Background: an inspection raft floats through sewers on hulls made of PVC pipe. This part closes one end of a hull.

Requirements, measured from the seam plane at the pipe's end:
- The pipe is 200 mm outside with a 4 mm wall; the two outsides must run flush, since a rubbing strake crosses the seam.
- A joint sleeve stands 8 mm out of the pipe. It is 191.9 mm across at the seam and tapers to 190.8 at its end. It is cemented in, and the seam is welded over it.
- The end must slide off ledges and pipe joints instead of catching.
- A snag can press on the tip with 800 N along the hull's axis.
- Watertight at 1 m depth, in sewage and grit.
- 160 a year.

The end has to shed ledges from any side and weld to PVC pipe, so I make it a half ball in the same PVC, 100 mm in outside radius. It meets the pipe flush and has no edge to catch.

At 160 a year, a hot sheet drawn over a half ball is enough; a moulding tool would not pay. A half ball has twice the area of its base, so drawing halves the sheet's thickness on average. But the tip touches the form first and stays thick, while the rim is stretched to well under half: 8 mm sheet would leave the rim thinner than 4 mm, and its outside short of the pipe's. So I draw 15 mm sheet over a form of 96 mm radius, measure the first dome for at least 4 mm at the rim before more are drawn, and turn the outside to its 100 mm radius, which leaves the 4 mm wall all over. That wall matches the pipe's, which gives the weld equal edges.

The inside is a 96 mm radius. At 8 mm above the seam it is still 191.3 across, so the sleeve's 190.8 end enters freely.

Water at 1 m stresses the wall by only 0.01 x 100 / (2 x 4) = 0.13 MPa. The 800 N on the tip is the harder case, because it is local; a press test on a dome turned to its 4 mm wall must confirm it. The rim is trimmed square for the seam.

The model, in CadQuery:

```python
"""Dome."""

import cadquery as cq

HULL_R = 100
HULL_WALL = 4
HULL_BORE = 2 * (HULL_R - HULL_WALL)

dome = (
    cq.Workplane("XY")
    .sphere(HULL_R, angle1=0, angle2=90)
    .cut(cq.Workplane("XY").sphere(HULL_BORE / 2))
)

result = dome
```
